Behind a servo motor, this housing holds brake, rear bearing and electronics, passes seven motor leads between them, and reaches over the 70 mm square, 80 °C stator housing to a 51 x 75.5 mm control board. With y back from the front joint, and x across and z up from the axis, its neighbours are a 61.96 mm spigot 4.5 mm long; M4 tie screws at x ±30.5, z ±16.5, ending at y 9; a 3 mm dowel at x 16.5, z -30.5, ending at y 4.5; a 50 mm brake at y 8, with M3 screws at 90, 210 and 330° and a 3 mm dowel at 30° on a 21.5 mm radius; a 28 mm bearing from y 9 to 17 with a 1.5 mm wave spring behind; an encoder board at y 23.4, with M2.5 screws at x ±21.5, z 0; a rear cover at y 26, with M4 screws at x ±28.5, z -28.5 and 48, and 3 mm dowels at x ±28.5, z 55; and the lid at z 54, from y -73 to 23, with M4 screws at x ±24.5, y -66.6 and at x ±30.3, y 13.3. The bearing brings 56 N and the brake 2.5 N m, water jets must stay out, and 3,000 are made yearly.

One casting joins the round motor end to the tray, so no sealed joint is needed between them. A356 is poured in a steel die with a side core, treated to T6 and milled from three sides.

The tray's underside stays about 10 mm above the stator housing, so that air separates the board from the hot case. Only a neck at the rear comes closer; its underside is milled to z 35.7, which leaves 0.7 mm, so a rough casting cannot hold the joint open.

A 3.5 mm bulkhead takes the brake in front. Behind it stands the bearing's hub, with about 3 mm of wall and a 2 mm lip for the wave spring. The tie screws' threads end blind in bosses, so they let no water in. The brake dowel's hole is 3 mm wide for 2.7 mm and 2.8 mm beyond, so the dowel cannot fall through onto the electronics. A window below the hub passes the motor's leads.

The part in build123d (millimetres):

```python
"""Drive housing. The solid's y runs back from the front joint; the stations (_Y, and the second figure of the lid's screws) run back from the motor's flange face, 105 mm in front of that joint."""

from functools import cache
from math import cos, radians, sin, tan
from build123d import *

FRAME = 70
HALF = FRAME / 2
STOCK = 1  # on the poured castings' faces that are machined
LEAD_IN = 0.5
PITCH = {2.5: 0.45, 3: 0.5, 4: 0.7}
CLEARANCE = {2.5: 2.7, 3: 3.4, 4: 4.5, 5: 5.5}
TIE_X = 30.5
TIE_Z = 16.5
BORE_R = 31
SOCKET_DEEP = 5
CLOCK_AT = (TIE_Z, -TIE_X)  # the dowel that clocks each spigot
BODY_DRAFT = 0.5
BODY_CORNER = 4.5
BODY_MOUTH_R = 28.6
DRIVE_Y, DRIVE_END_Y, LAND_R, LAND_HIGH = 105, 131, 34.5, 0.3
TOP_Z, TOP_BEVEL = 60.2, (4.8, 3.8)
TRAY_Y, TRAY_HALF, TRAY_CORNER, TRAY_Z, TRAY_TOP_Z, TRAY_EDGE = 32, 30, 6, 44.5, 54, 1.5
NECK_Y, NECK_Z, FLARE_Y, EAR_Y = 93, 35.4, 110.5, 115
RIM_SIDE_Y, RIM_Y, RIM_HALF = 124.5, 128.5, 22
WALL, TRAY_FLOOR_Z, NECK_FLOOR_Z = 3.2, 47.7, 38.4
CORE_AT, CORE_D, CORE_DEEP = 28, 7, 8  # pockets that thin the corners
POCKET_END_Y, SCREW_LAND = 125, 6.7
NECK_CLEAR_Z, MOUTH_DEEP = 35.7, 1.2  # milled to clear the stator housing and the lid's lip
BRAKE_FLOOR_Y, BULKHEAD_Y, BAY_TOP_Z = 112, 116.5, 50
REAR_HUB_R, REAR_HUB_Y, REAR_LIP_R = 17, 125.5, 10.5
WINDOW_WIDE, WINDOW_HIGH, WINDOW_Z = 22, 8.4, -24.7  # for the motor's leads
TIE_BOSS_D, TIE_BOSS_Y, TIE_THREAD = 8, 121.5, 12.2
COVER_THREAD = 8.1
LID_THREAD = 8.7
BOARD_THREAD = 5.8
LID_FRONT_SCREW = (24.5, 38.4)
LID_REAR_SCREW = (30.3, 118.3)
COVER_SCREW_X = 28.5
COVER_SCREW_Z = (-28.5, 48)
COVER_BOSS_R = 5.8
DOWEL_Z, DOWEL_D, DOWEL_SLIP, DOWEL_LONG, DOWEL_DEEP = 55, 3, 3.1, 8, 3.5
REAR_BEARING, REAR_BEARING_Y, WAVE_GAP = (12, 28, 8), 114, 1.5
REAR_BEARING_END_Y = REAR_BEARING_Y + REAR_BEARING[2]
REAR_SEAT_END_Y = REAR_BEARING_END_Y + WAVE_GAP
BRAKE_END_Y = 113
BRAKE_R = 25
BRAKE_CIRCLE_R = 21.5
BRAKE_PIN_ANGLE = 30
BRAKE_PIN_DEEP, BRAKE_PIN_DRILL = 2.7, DOWEL_D - 0.2  # the dowel stops on the step of its hole, and the brake shuts it in
ENCODER_Y = 128.4
ENCODER_SCREW_X = 21.5
SIGNS = [(a, b) for a in (-1, 1) for b in (-1, 1)]
TIES = [(a * TIE_X, b * TIE_Z) for a, b in SIGNS]
LID_SCREWS = [(s * x, y) for x, y in (LID_FRONT_SCREW, LID_REAR_SCREW) for s in (-1, 1)]
COVER_SCREWS = [(s * COVER_SCREW_X, z) for z in COVER_SCREW_Z for s in (-1, 1)]
DOWELS = [(s * COVER_SCREW_X, DOWEL_Z) for s in (-1, 1)]
ENCODER_SCREWS = [(s * ENCODER_SCREW_X, 0) for s in (-1, 1)]
BRAKE_PIN, *BRAKE_SCREWS = [(BRAKE_CIRCLE_R * cos(radians(a)), BRAKE_CIRCLE_R * sin(radians(a))) for a in (BRAKE_PIN_ANGLE, 90, 210, 330)]
DOWN = (Align.CENTER, Align.CENTER, Align.MAX)


def slope(degrees):
    return tan(radians(degrees))


def across(station, zero, way=1):
    """The plane across the axis at a station, on a piece whose origin is at station zero; it faces back (1) or forward (-1)."""
    return Plane((0, station - zero, 0), x_dir=(-way, 0, 0), z_dir=(0, way, 0))


def level(z, zero):
    """The level plane at a height, with x across and y as the station."""
    return Plane((0, -zero, z))


def beneath(z, zero):
    """The same plane facing down; its x runs the other way."""
    return Plane((0, -zero, z), x_dir=(-1, 0, 0), z_dir=(0, 0, -1))


def upright(zero):
    """The plane along the axis, with x as the station and y as the height."""
    return Plane((0, -zero, 0), x_dir=(0, 1, 0), z_dir=(1, 0, 0))


def both(half):
    """A whole outline from its right half."""
    return half + [(-x, *rest) for x, *rest in reversed(half)]


def outline(plane, corners, grow=0):
    """A sketch through corners (x, y) or (x, y, radius), grown all round."""
    with BuildSketch(plane) as sketch:
        Polygon(*[c[:2] for c in corners], align=None)
        for x, y, *radius in corners:
            if radius:
                fillet(sketch.vertices().sort_by_distance((x, y, 0))[0], radius[0])
        if grow:
            offset(amount=grow)
    return sketch.sketch


def discs(plane, places, diameter):
    with BuildSketch(plane) as sketch:
        with Locations(*places):
            Circle(diameter / 2)
    return sketch.sketch


def pads(plane, places, long, wide, radius):
    with BuildSketch(plane) as sketch:
        with Locations(*places):
            RectangleRounded(long, wide, radius)
    return sketch.sketch


def tap_drill_depth(size, deep):
    return deep + 2 * PITCH[size]


@cache
def tapped(size, deep):
    """The room of a blind metric thread with its tap drill, pointing down."""
    with BuildPart() as hole:
        Cylinder(size / 2, deep, align=DOWN)
        Cylinder((size - PITCH[size]) / 2, tap_drill_depth(size, deep), align=DOWN)
    return hole.part


def square_section(half, corner):
    return both([(half - corner, -half, 1), (half, corner - half, 1), (half, half - corner, 1), (half - corner, half, 1)])


def tall_section():
    """The rear block's section at its joint."""
    wide, high = TOP_BEVEL
    return both([(HALF - BODY_CORNER, -HALF, 1), (HALF, BODY_CORNER - HALF, 1), (HALF, TOP_Z - high, 1), (HALF - wide, TOP_Z, 1)])


def block_half(station):
    return HALF - (DRIVE_END_Y + STOCK - station) * slope(BODY_DRAFT)


def tray_half(station):
    return TRAY_HALF + (station - TRAY_Y) * slope(BODY_DRAFT)


def tray_pocket(inset=0):
    """The tray's opening in plan, which keeps clear of the lid's screws; inset moves it inward all round."""
    wall, land = WALL + inset, SCREW_LAND + inset
    (front_x, front_y), (rear_x, rear_y) = LID_FRONT_SCREW, LID_REAR_SCREW
    lobe_y, waist_y = front_y + land, rear_y - SCREW_LAND - 0.4 * inset
    return both([(front_x - land, TRAY_Y + wall, 3 - inset), (front_x - land, lobe_y, 5 + inset), (tray_half(lobe_y) - wall, lobe_y, 3 - inset),
                 (tray_half(waist_y) - wall, waist_y - 3, 4 - inset), (rear_x - land, waist_y + 1, 4 + inset),
                 (rear_x - land, POCKET_END_Y - inset, 5 - inset)])


def bay_section(top_z=None):
    """The opening between drive housing and rear cover; it keeps clear of the cover's screws."""
    side, lobe = HALF - WALL, COVER_SCREW_X - COVER_BOSS_R
    low, high = COVER_SCREW_Z[0] + COVER_BOSS_R, COVER_SCREW_Z[1] - COVER_BOSS_R
    return both([(lobe, -side, 2.5), (lobe, low, 5), (side, low, 2.5), (side, high, 2.5), (lobe, high, 4), (lobe, top_z or TOP_Z - WALL, 2.5)])


def bore_mouth(station):
    """A spigot's bore at its mouth, with the lead-in for the O-ring."""
    return [(BORE_R + LEAD_IN, station), (BORE_R, station + LEAD_IN)]


def rim_corners():
    """The plan of the lid's seat, where it is let into the rear block."""
    return both([(HALF + 1, FLARE_Y - 1), (HALF + 1, RIM_SIDE_Y), (RIM_HALF + RIM_Y - RIM_SIDE_Y, RIM_SIDE_Y, 2), (RIM_HALF, RIM_Y, 2)])


@cache
def tray_room():
    """The inside of tray and neck, open to the top."""
    zero = DRIVE_Y
    with BuildPart() as room:
        extrude(outline(beneath(TRAY_TOP_Z + STOCK, zero), tray_pocket()), TRAY_TOP_Z + STOCK - NECK_FLOOR_Z, taper=3)
        fillet(room.faces().sort_by(Axis.Z)[0].edges(), 1.5)
        floor = [(TRAY_Y, TRAY_FLOOR_Z), (NECK_Y + WALL, TRAY_FLOOR_Z, 2), (NECK_Y + WALL + 0.5, NECK_FLOOR_Z - 1), (TRAY_Y, NECK_FLOOR_Z - 1)]
        extrude(outline(upright(zero), floor), HALF, both=True, mode=Mode.SUBTRACT)
    return room.part


@cache
def lead_window():
    """The way of the motor's leads through the bulkhead."""
    with BuildPart() as window:
        extrude(pads(across(BULKHEAD_Y, DRIVE_Y, -1), [(0, WINDOW_Z)], WINDOW_WIDE, WINDOW_HIGH, 2), BULKHEAD_Y - DRIVE_Y - SOCKET_DEEP + STOCK, taper=3)
    return window.part


@cache
def drive_housing_casting():
    zero, joint, face = DRIVE_Y, DRIVE_END_Y + STOCK, DRIVE_Y + LAND_HIGH
    seat_r, step, lip = REAR_BEARING[1] / 2 - STOCK, zero + SOCKET_DEEP - STOCK, REAR_SEAT_END_Y - STOCK
    with BuildPart() as casting:
        # the rear block: full height behind the flare, the stator's square in front of it
        extrude(outline(across(joint, zero, -1), tall_section()), joint - FLARE_Y, taper=BODY_DRAFT)
        flare = [(tray_half(FLARE_Y), FLARE_Y), (block_half(EAR_Y) + 1, EAR_Y + 1), (HALF + 1, FLARE_Y)]
        for way in (-1, 1):
            extrude(outline(level(0, zero), [(way * x, y) for x, y in flare]), FRAME, both=True, mode=Mode.SUBTRACT)
        loft([outline(level(TRAY_TOP_Z + STOCK, zero), rim_corners()), outline(level(TOP_Z + 1, zero - 0.4), rim_corners())], mode=Mode.SUBTRACT)
        extrude(outline(across(joint, zero, -1), square_section(HALF, BODY_CORNER)), joint - face, taper=BODY_DRAFT)
        add(tray_body())
        extrude(discs(across(face, zero, -1), [(0, 0)], 2 * LAND_R + 0.1), LAND_HIGH + STOCK, taper=5)
        # the rooms
        add(tray_room(), mode=Mode.SUBTRACT)
        add(bay_room(), mode=Mode.SUBTRACT)
        revolve(outline(level(0, zero), [(0, zero - STOCK), (BORE_R - STOCK, zero - STOCK), (BORE_R - STOCK - 0.3, step), (BODY_MOUTH_R, step),
                                         (BODY_MOUTH_R - 0.2, BRAKE_FLOOR_Y), (seat_r, BRAKE_FLOOR_Y), (seat_r - 0.5, lip),
                                         (REAR_LIP_R + 0.2, lip), (REAR_LIP_R, REAR_HUB_Y), (0, REAR_HUB_Y)]), Axis.Y, mode=Mode.SUBTRACT)
        add(lead_window(), mode=Mode.SUBTRACT)
        extrude(discs(across(face, zero), [(a * CORE_AT, b * CORE_AT) for a, b in SIGNS], CORE_D), CORE_DEEP, taper=4, mode=Mode.SUBTRACT)
    return casting.part


@cache
def tray_body():
    """Tray and neck, solid."""
    zero = DRIVE_Y
    with BuildPart() as tray:
        extrude(outline(level(TRAY_Z - 1, zero), both([(TRAY_HALF, TRAY_Y, TRAY_CORNER), (tray_half(FLARE_Y), FLARE_Y)])), TRAY_TOP_Z + STOCK - TRAY_Z + 1)
        underside = Plane((0, NECK_Y - zero, TRAY_Z), z_dir=(0, slope(BODY_DRAFT), 1))
        split(bisect_by=underside)
        fillet(tray.faces().sort_by(Axis.Z)[0].edges().sort_by(Axis.Y)[:-1], TRAY_EDGE)
        extrude(outline(level(HALF - 3, zero), both([(tray_half(NECK_Y), NECK_Y, 2), (tray_half(FLARE_Y), FLARE_Y)])), TRAY_FLOOR_Z - HALF + 3)
        face = DRIVE_Y + LAND_HIGH
        extrude(outline(upright(zero), [(NECK_Y - 1, NECK_Z + 0.2), (face, NECK_Z), (face, 0), (NECK_Y - 1, 0)]), HALF, both=True, mode=Mode.SUBTRACT)
    return tray.part


@cache
def bay_room():
    """The room behind the bulkhead with its hub and bosses, open to the rear."""
    zero, joint = DRIVE_Y, DRIVE_END_Y + STOCK
    with BuildPart() as room:
        extrude(outline(across(joint, zero, -1), bay_section(BAY_TOP_Z)), joint - BULKHEAD_Y, taper=2.5)
        fillet(room.faces().sort_by(Axis.Y)[0].edges(), 1.5)
        floor = across(BULKHEAD_Y, zero)
        extrude(discs(floor, [(0, 0)], 2 * REAR_HUB_R + 1), REAR_HUB_Y - BULKHEAD_Y, taper=3, mode=Mode.SUBTRACT)
        extrude(discs(floor, ENCODER_SCREWS, 7.2), ENCODER_Y + STOCK - BULKHEAD_Y, taper=3, mode=Mode.SUBTRACT)
        extrude(pads(floor, [(x * 0.85, z) for x, z in ENCODER_SCREWS], 6, 3, 0.8), REAR_HUB_Y - BULKHEAD_Y - 1, taper=3, mode=Mode.SUBTRACT)
        extrude(discs(floor, TIES, TIE_BOSS_D + 1), TIE_BOSS_Y - BULKHEAD_Y, taper=2.5, mode=Mode.SUBTRACT)
    return room.part


zero, seat_r = DRIVE_Y, REAR_BEARING[1] / 2
spigot_end = zero + SOCKET_DEEP
with BuildPart() as housing:
    add(drive_housing_casting())
    # land, spigot bore 62 H7, brake seat and bearing seat 28 H7
    revolve(outline(level(0, zero), [(0, zero - STOCK), (LAND_R + 0.5, zero - STOCK), (LAND_R + 0.5, zero), *bore_mouth(zero), (BORE_R, spigot_end),
                                     (BRAKE_R + 0.05, spigot_end),
                                     (BRAKE_R + 0.05, BRAKE_END_Y), (seat_r + LEAD_IN, BRAKE_END_Y), (seat_r, BRAKE_END_Y + LEAD_IN),
                                     (seat_r, REAR_SEAT_END_Y), (0, REAR_SEAT_END_Y)]),
            Axis.Y, mode=Mode.SUBTRACT)
    extrude(pads(across(DRIVE_END_Y, zero), [(0, 0)], 3 * FRAME, 3 * FRAME, 1), STOCK, mode=Mode.SUBTRACT)
    extrude(outline(level(TRAY_TOP_Z, zero), [(x, TRAY_Y - 1 if y < FLARE_Y else y, *r) for x, y, *r in rim_corners()]), STOCK, mode=Mode.SUBTRACT)
    extrude(discs(across(ENCODER_Y, zero), ENCODER_SCREWS, 8), STOCK, mode=Mode.SUBTRACT)
    # the neck's underside, the tray's mouth and the stepped hole of the brake's dowel
    extrude(pads(across(zero, zero, -1), [(0, 0)], 2 * FRAME, 2 * NECK_CLEAR_Z, 1), zero - TRAY_Y, mode=Mode.SUBTRACT)
    extrude(outline(level(TRAY_TOP_Z, zero), tray_pocket()), -MOUTH_DEEP, mode=Mode.SUBTRACT)
    for diameter, deep in ((BRAKE_PIN_DRILL, BULKHEAD_Y - BRAKE_END_Y), (DOWEL_D, BRAKE_PIN_DEEP)):
        extrude(discs(across(BRAKE_END_Y, zero, -1), [BRAKE_PIN], diameter), -deep, mode=Mode.SUBTRACT)
    extrude(discs(across(BRAKE_END_Y, zero), BRAKE_SCREWS, CLEARANCE[3]), BULKHEAD_Y - BRAKE_END_Y, mode=Mode.SUBTRACT)
    for plane, places, size, deep in ((across(zero, zero, -1), TIES, 4, TIE_THREAD), (across(DRIVE_END_Y, zero), COVER_SCREWS, 4, COVER_THREAD),
                                      (across(ENCODER_Y, zero), ENCODER_SCREWS, 2.5, BOARD_THREAD),
                                      (level(TRAY_TOP_Z, zero), LID_SCREWS[2:], 4, LID_THREAD)):
        with Locations(plane):
            with Locations(*places):
                add(tapped(size, deep), mode=Mode.SUBTRACT)
    extrude(discs(across(DRIVE_END_Y, zero, -1), DOWELS, DOWEL_D), DOWEL_DEEP, mode=Mode.SUBTRACT)
    extrude(discs(across(zero, zero, -1), [CLOCK_AT], DOWEL_SLIP), DOWEL_DEEP - DOWEL_LONG - 0.5, mode=Mode.SUBTRACT)
    extrude(discs(level(TRAY_Z - 1, zero), LID_SCREWS[:2], 4), TRAY_TOP_Z - TRAY_Z + 1, mode=Mode.SUBTRACT)

result = housing.part
```
